The saddle joins two crossed hand slides under a glue head. Datum: lower screw axis at saddle centre; x right, y back, z up.

Below:
- Rods of 8 mm along y at x ±17, z 0, in bushes 10 outside, 12 long. M8 screw between them; its nut is 12 across, 16 long.
- The base has its floor at z -10 and walls from x ±33 to ±42, up to z 2.5. The right wall dips to z -3.5 at the middle.
- End stops stand 107 apart. Travel at least 50.

Above:
- Two end blocks, 50 wide, stand at z 10 between x ±55 and ±65. Their M4 threads open downward at x ±60, y ±8.5.

A bought lever, M6 stud 45 long, clamps the right rod from the right and needs steadying outside the wall.

A crash tips it 6.6 N m about x, 4 N m about y. 300 a year.

One part has to run low between the base's walls and also reach over them to carry the upper slide. Milled from aluminium 6061-T6, it has a 64 mm boss between the walls and 6.5 mm wings above them. The wings clear the walls by 1 mm and the boss clears the floor by 0.5 mm.

The boss is 50 mm long, which leaves 57 mm of travel. Bushes at its ends have centres 38 mm apart. A crash loads a bush with 6.6 / 0.038 / 2 + 4 / 0.034 / 2 = 146 N, or 1.5 MPa.

Both rod bores, the screw's passage and the nut seat are cut in one set-up, so the slide runs without binding.

The lever's M6 thread runs 11 mm through the boss to the rod, between the bushes, so the stud bears on the rod itself. Two small cheeks outside the wall guide the stud in a 6.2 mm gap. Countersunk screws under the wings hold the upper blocks.

The part in FreeCAD (millimetres):

```python
"""Saddle."""

import FreeCAD as App
import Part
from FreeCAD import Vector

DOWN = Vector(0, 0, -1)
RIGHT = Vector(1, 0, 0)
FRONT = Vector(0, -1, 0)
SIDES = (-1, 1)
CLEARANCE = {3: 3.4, 4: 4.5, 5: 5.5, 6: 6.6}
SUNK_HEAD = 2.24  # ISO 10642, times the thread
LEAD_IN = 0.4

SLIDE_W = 50
SLIDE_SPAN = 110
BLOCK_T = 10
BLOCK_H = 20
SLIDE_GAP = 0.5
ROD_D, ROD_PITCH = 8, 34
SCREW_CLEAR = 8.6
NUT_D = 12
NUT_L = 16
BLOCK_SCREW_PITCH = 17
RODS = [side * ROD_PITCH / 2 for side in SIDES]
BLOCK_SCREWS = [(side * BLOCK_SCREW_PITCH / 2, end * (SLIDE_SPAN + BLOCK_T) / 2) for end in SIDES for side in SIDES]
SLIDER_Z = (-BLOCK_H / 2 + SLIDE_GAP, BLOCK_H / 2)
SADDLE_BOSS_W, SADDLE_WING_T = 64, 6.5
WING_Z = SLIDER_Z[1] - SADDLE_WING_T
LEVER_M = 6
CHEEK_X = (45, 53)  # they steady the lever's stud
CHEEK_W = 14
CHEEK_GAP = LEVER_M + 0.2
CHEEK_Z = -1.5


def across(width):
    return -width / 2, width / 2


def block(xs, ys, zs):
    return Part.makeBox(abs(xs[1] - xs[0]), abs(ys[1] - ys[0]), abs(zs[1] - zs[0]),
                        Vector(min(xs), min(ys), min(zs)))


def drill(part, way, at, d, depth, mouth_d=0, both_ends=False):
    """Cut like holes from the face whose normal is way; mouth_d is the wide end of a 90 degree countersink."""
    r, mouth = d / 2, mouth_d / 2
    section = [(0, 0), (mouth, 0), (r, r - mouth)] if mouth else [(0, 0), (r, 0)]
    section += [(r, mouth - r - depth), (mouth, -depth)] if both_ends else [(r, -depth)]
    section += [(0, -depth), (0, 0)]
    face = Part.Face(Part.makePolygon([Vector(x, 0, z) for x, z in section]))
    tool = face.revolve(Vector(0, 0, 0), Vector(0, 0, 1), 360)
    turn = App.Rotation(Vector(0, 0, 1), way)
    for point in at:
        part = part.cut(tool.transformed(App.Placement(Vector(*point), turn).toMatrix()))
    return part


wings = block(across(SLIDE_SPAN + 2 * BLOCK_T), across(SLIDE_W), (WING_Z, SLIDER_Z[1]))
cheeks = [block(CHEEK_X, (side * CHEEK_GAP / 2, side * CHEEK_W / 2), (CHEEK_Z, WING_Z)) for side in SIDES]
boss = block(across(SADDLE_BOSS_W), across(SLIDE_W), SLIDER_Z)
saddle = wings.multiFuse([*cheeks, boss]).removeSplitter()

# Sunk screws into the blocks
saddle = drill(saddle, DOWN, [(x, y, WING_Z) for y, x in BLOCK_SCREWS], CLEARANCE[4], SADDLE_WING_T,
               mouth_d=SUNK_HEAD * 4)
# Lock hole, which opens into the rod's bore
saddle = drill(saddle, RIGHT, [(SADDLE_BOSS_W / 2, 0, 0)], LEVER_M, SADDLE_BOSS_W / 2 - RODS[1])
# Rod bores
saddle = drill(saddle, FRONT, [(x, -SLIDE_W / 2, 0) for x in RODS], ROD_D + 2, SLIDE_W,
               mouth_d=ROD_D + 2 + 2 * LEAD_IN, both_ends=True)
# Lead screw and the seat of its nut
saddle = drill(saddle, FRONT, [(0, -SLIDE_W / 2, 0)], SCREW_CLEAR, SLIDE_W)
saddle = drill(saddle, FRONT, [(0, -SLIDE_W / 2, 0)], NUT_D, NUT_L, mouth_d=NUT_D + 2 * LEAD_IN)

result = saddle.removeSplitter()
Part.show(result)
```
